- Closes a UAV's right wing panel from below and gives access to two servos and two fixing screws.
- Measured from the aircraft's centreline outward, and forward from the hinge line.
- Panel: 97 to 1,770 out. The leading-edge seam is 246 forward at the root and 156 at the end; the rear edge is 5 forward.
- The ribs' flat undersides lie 6.8 below the seam plane. A spar cap centred 110 forward, a rear web 9 to 12 forward and the wing tip's spigot are glued on too.
- Servo hatches: 54 × 60, centred 52.5 forward at 612 and 1,397 out. Each is screwed to a frame glued inside.
- Panel screws: M4, heads 7.6 across, 130 forward at 330 and 358 out. They seat deeper in the wing.
- About 10 N m of twist at the root; sun and rain.
- 12 a year.

Servo hatches want a flat seat, so the skin is flat behind a rounded nose, 8 mm below the seam plane. The nose takes 72 mm of the chord at the root and 36 mm at the end. Hatches, frames and spar cap then all lie on one plane.

It is 1 mm ABS, vacuum-formed for the nose, then routed and painted. The ribs' undersides leave 0.2 mm for glue.

Each servo opening is 55 × 61 mm with 4 mm corners, half a millimetre larger all round than its hatch. Its front edge stops at 80 mm forward, well behind the spar cap, so the strip glued to the cap stays whole. The cap and the spar's web carry bending and shear. The skin carries the twist: past the openings it runs round the closed nose ahead of the spar, which only the two screw holes cut. The frame inside stiffens the cut edge.

The panel screws only pass through, so they get 9 mm holes, enough for head and key.

The part in CadQuery (millimetres):

```python
"""Right lower skin."""

import math
import cadquery as cq

THIN_BOND = 0.09
FIT = 0.1  # glue between the skin and a servo hatch's frame
ROOT = 97
PANEL_END = 1770
WING_LE = (246, 156)  # root, tip
WING_NOSE = (72, 36)  # the underside is flat behind this
UNDERSIDE = 8
SHROUD = 5
SKIN = 1
JOINER_AT = (130, 10)
PANEL_SCREWS_Y, PANEL_SCREW_WAY = (330, 358), 9  # the screws pass from below and seat deeper in the wing
SURFACES = {"flap": dict(horn=630), "aileron": dict(horn=1415)}
ROD_SPAN = 60
SERVO_HATCH = (54, 60)
SERVO_HATCH_AT = (-7.5, 18)
SERVO_OPENING = (SERVO_HATCH[0] + 1, SERVO_HATCH[1] + 1, 4)
SERVO_HALF = 5


def nose_curve(le, length, depth, inset=0):
    """Control points from the leading edge to where the flank is flat; depth carries the sign."""
    flank = depth - math.copysign(inset, depth)
    return [(le - inset, 0), (le - inset - 0.3, 0.7 * flank), (le - 0.35 * length - 0.4 * inset, flank), (le - length, flank)]


def along_span(ends, y):
    return ends[0] + (ends[1] - ends[0]) * (y - ROOT) / (PANEL_END - ROOT)


def lower_curve(y, inset=0):
    return nose_curve(along_span(WING_LE, y), along_span(WING_NOSE, y), -UNDERSIDE, inset)


def skin_section(y):
    """The section of the skin between its two curves, which run on flat to the shroud."""
    outer, inner = lower_curve(y), lower_curve(y, SKIN)
    return (
        cq.Workplane("XZ", origin=(0, y, 0))
        .moveTo(*outer[0])
        .bezier(outer[1:], includeCurrent=True)
        .lineTo(SHROUD, outer[-1][1])
        .lineTo(SHROUD, inner[-1][1])
        .lineTo(*inner[-1])
        .bezier(inner[-2::-1], includeCurrent=True)
        .close()
        .val()
    )


def lower_skin():
    skin = cq.Workplane(obj=cq.Solid.makeLoft([skin_section(y) for y in (ROOT, PANEL_END)], True))

    # room for the epoxy at the seam and the ends
    room = (
        cq.Workplane("XY", origin=(0, ROOT + THIN_BOND, -THIN_BOND))
        .rect(WING_LE[0] + 1, PANEL_END - ROOT - 2 * THIN_BOND, centered=False)
        .extrude(-2 * UNDERSIDE)
    )
    skin = skin.intersect(room)

    # servo openings
    seat = -UNDERSIDE + SKIN + FIT
    shaft = math.sqrt(ROD_SPAN ** 2 - (seat + SERVO_HALF) ** 2)
    width, length, radius = SERVO_OPENING
    openings = (
        cq.Workplane("XY", origin=(0, 0, seat + 1))
        .pushPoints([(shaft + SERVO_HATCH_AT[0], s["horn"] - SERVO_HATCH_AT[1]) for s in SURFACES.values()])
        .rect(width, length)
        .extrude(-4)
        .edges("|Z")
        .fillet(radius)
    )

    screw_ways = (
        cq.Workplane("XY", origin=(0, 0, -UNDERSIDE - 1))
        .pushPoints([(JOINER_AT[0], y) for y in PANEL_SCREWS_Y])
        .circle(PANEL_SCREW_WAY / 2)
        .extrude(UNDERSIDE + 1)
    )
    return skin.cut(openings).cut(screw_ways)


left = lower_skin()

result = left.mirror("XZ")
```
